A toy robot's face glows through this dark window, which has to look black when the lamps are off and lie flush in the curved head, whose front is near y -43 (x from the middle, y back, z up from the floor). The head's opening is 81.6 mm wide at y -30.6 and runs from z 78.6 to 129, with 8.7 mm corners and a slightly arched top; behind it four bosses for 2 mm screws end at y -32, at x ±20, z 74.6 and 133, and a flat diffuser presses forward at y -30.6. Two opaque eye plugs, 8.4 x 15.4 mm, come in from behind at x ±21.4, z 102.8, with shoulders at y -39.6. The face takes the first blow when the 240 g robot falls 850 mm, and 100,000 are made a year.

It must pass light and take a blow on its most exposed face. That rules out acrylic or polystyrene, which crack, so I use polycarbonate, smoked to hide what lies behind. It is injection moulded in a polished tool.

The front follows the head's curve and is 1.7 mm thick. A 1.3 mm rim runs back to y -30.6, stiffens the shell and gives the diffuser a flat edge to press on. The outline is 0.2 mm smaller than the opening all round and narrows forwards for draft, and it goes in from behind. Its ears stop on the bosses at y -32, so it can't be pushed out to the front; the taper alone wouldn't hold it, since at 0.75° it takes up the 0.2 mm only after 15 mm.

Four ears, 1.4 mm thick, lie behind the head's skin on the screw bosses, so no fastening shows. The eyes are real openings with 0.1 mm of play. Round each one the wall is thickened back to a flat seat at y -39.6 for the plug's shoulder, because the curved inner face would let light past.

CAD program (CadQuery, mm):

```python
"""Visor."""

import math
import cadquery as cq

DRAFT = 0.75
SKIN_DRAFT = math.tan(math.radians(0.9))
HEAD_WALL = 1.7
FIT = 0.1  # a side, between an eye plug and its window
CLEAR_D = 2.3

# z, half width, front, back, front and back roundness, seam
HEAD = [
    (64.5, 6, -6, 6, 3, 3, 0), (64.5, 28, -24, 21, 3.5, 3, 0), (67.5, 41, -37, 34, 4.5, 3, 0), (74, 46, -41.5, 43, 5.5, 3, 0),
    (88, 47.5, -43, 48, 5.5, 3, 0), (104, 48.5, -44, 49, 5, 3, 0), (120, 49, -43.5, 46.5, 4.5, 3, 0), (132, 45.5, -42, 41, 4, 3, 0),
    (142, 38.5, -35.5, 32, 3.5, 3, -7), (147.5, 28.5, -26, 22, 3, 3, -7), (149.5, 15, -17, 8, 3, 3, -7), (149.5, 5, -12, -2, 3, 3, -7)]
VISOR = [(-40.6, 78.8, 8.5), (40.6, 78.8, 8.5), (40.6, 125.9, 8.5), (0, 130.4, 260), (-40.6, 125.9, 8.5)]
VISOR_SEAT = -32
VISOR_EAR = 1.4
VISOR_SCREWS = [(sx * 20, z) for sx in (1, -1) for z in (74.6, 133)]
EYE = (21.4, 102.8)
EYE_W = 8.4
EYE_H = 15.4
EYE_SEAT = -39.6
TRAY_Z = 103.5  # a height between the lower and the upper ears


def outline(y, corners, grow=0):
    """A closed wire through convex corners (x, z, radius), which run anticlockwise, grown all round."""
    wire = cq.Workplane("XZ", origin=(0, y, 0))
    for k, (u, v, r) in enumerate(corners):
        p = cq.Vector(u, v)
        a = (p - cq.Vector(*corners[k - 1][:2])).normalized()
        b = (cq.Vector(*corners[(k + 1) % len(corners)][:2]) - p).normalized()
        turn = math.atan2(a.cross(b).z, a.dot(b))
        out = cq.Vector(a.y + b.y, -a.x - b.x).normalized()
        p = p + out * (grow / math.cos(turn / 2))
        r += grow
        leg, bulge = r * math.tan(turn / 2), r / math.cos(turn / 2) - r
        start, middle, end = p - a * leg, p - out * bulge, p + b * leg
        wire = wire.lineTo(start.x, start.y) if k else wire.moveTo(start.x, start.y)
        wire = wire.threePointArc((middle.x, middle.y), (end.x, end.y))
    return wire.close().val()


def pad(corners, root, tip, grow=0):
    """A drafted extrusion that has the sketch's size at its tip, and widens toward its root."""
    wider = abs(root - tip) * math.tan(math.radians(DRAFT))
    return cq.Solid.makeLoft([outline(root, corners, grow + wider), outline(tip, corners, grow)], True)


def narrowing(corners, root, tip, grow=0):
    """A drafted extrusion that has the sketch's size at its root."""
    return pad(corners, root, tip, grow - abs(root - tip) * math.tan(math.radians(DRAFT)))


def blend(rows, t):
    """The row at t, 0 to 1, on the cubic B-spline that the rows steer."""
    spans = len(rows) - 3
    knots, k = [0] * 3 + list(range(spans + 1)) + [spans] * 3, min(int(t * spans), spans - 1)
    row = list(rows[k:k + 4])
    for level in (1, 2, 3):
        for j in range(3, level - 1, -1):
            f = (t * spans - knots[j + k]) / (knots[j + k + 4 - level] - knots[j + k])
            row[j] = [(1 - f) * p + f * q for p, q in zip(row[j - 1], row[j])]
    return row[3]


def on_skin(t, angle):
    """A point of the head's front half; the skin leans in from the seam all round, for draft."""
    z, half, front, _, n, _, seam = blend(HEAD, t)
    c, s = math.cos(angle), math.sin(angle)
    reach = (abs(c) ** n + max(s, 0) ** n) ** (-1 / n)
    depth = abs(front - seam) * reach * s
    widest, middle = max(row[1] for row in HEAD), (HEAD[0][0] + HEAD[-1][0]) / 2
    across = half * reach * c * (1 - SKIN_DRAFT * depth / widest)
    return cq.Vector(across, seam - depth, z - SKIN_DRAFT * depth * (z - middle) / (HEAD[-1][0] - middle))


def stations(fine=300):
    """Where the sections lie: at even steps along the skin, since a loft through uneven ones bulges."""
    rings = [[on_skin(i / fine, math.pi * k / 4) for k in range(5)] for i in range(fine + 1)]
    run = [0]
    for a, b in zip(rings, rings[1:]):
        run.append(run[-1] + sum((q - p).Length for p, q in zip(a, b)))
    steps = 4 * (len(HEAD) - 2)
    marks = [0]
    for k in range(1, steps):
        s = run[-1] * k / steps
        i = max(j for j, length in enumerate(run) if length <= s)
        marks.append((i + (s - run[i]) / (run[i + 1] - run[i])) / fine)
    return marks + [1]


def skin(inset=0):
    """The front half of the head's outer body, or of the body that lies inset under it, lofted up z. It runs a little past the seam."""
    past, small, sections = 0.18, 1e-4, []
    angles = [-past, *(math.pi * k / 20 for k in range(21)), math.pi + past]
    for t in stations():
        points = []
        for a in angles:
            up = on_skin(min(t + small, 1), a) - on_skin(max(t - small, 0), a)
            along = on_skin(t, a + small) - on_skin(t, a - small)
            points.append(on_skin(t, a) + along.cross(up).normalized() * inset)
        if t in (0, 1):
            points = [cq.Vector(p.x, p.y, points[1].z) for p in points]
        sections.append(cq.Wire.assembleEdges([
            cq.Edge.makeSpline(points, parameters=angles),
            cq.Edge.makeLine(points[-1], points[0]),
        ]))
    return cq.Workplane(obj=cq.Solid.makeLoft(sections))


def stack_ears(start, end):
    """The four ears by which the visor is screwed to the head's bosses."""
    ears = cq.Workplane("XZ", origin=(0, end, 0))
    for x, z in VISOR_SCREWS:
        outer = z + math.copysign(2.8, z - TRAY_Z)
        inner = z - math.copysign(7.4 if z > TRAY_Z else 5.6, z - TRAY_Z)
        ears = ears.moveTo(x, (outer + inner) / 2).rect(5.6, abs(outer - inner)).extrude(end - start)
    return ears.edges("|Y").fillet(1.2)


def stack_holes():
    return cq.Workplane("XZ", origin=(0, VISOR_SEAT + 6, 0)).pushPoints(VISOR_SCREWS).circle(CLEAR_D / 2).extrude(7)


def eye_outline(x, z):
    w, h, r = EYE_W / 2, EYE_H / 2, 3.6
    return [(x - w, z - h, r), (x + w, z - h, r), (x + w, z + h, r), (x - w, z + h, r)]


def make_visor():
    back = VISOR_SEAT + VISOR_EAR
    eyes = [eye_outline(sx * EYE[0], EYE[1]) for sx in (1, -1)]

    room = skin(HEAD_WALL).intersect(cq.Workplane(obj=narrowing(VISOR, back + 1, -48, -1.3)))
    for eye in eyes:
        room = room.cut(cq.Workplane(obj=pad(eye, -46, EYE_SEAT, 1.3)))

    visor = (
        skin()
        .intersect(cq.Workplane(obj=narrowing(VISOR, back, -48)))
        .union(stack_ears(VISOR_SEAT, back))
        .cut(room)
        .cut(stack_holes())
    )
    for eye in eyes:
        visor = visor.cut(cq.Workplane(obj=narrowing(eye, EYE_SEAT + 0.5, -46, FIT)))
    return visor


result = make_visor()
```
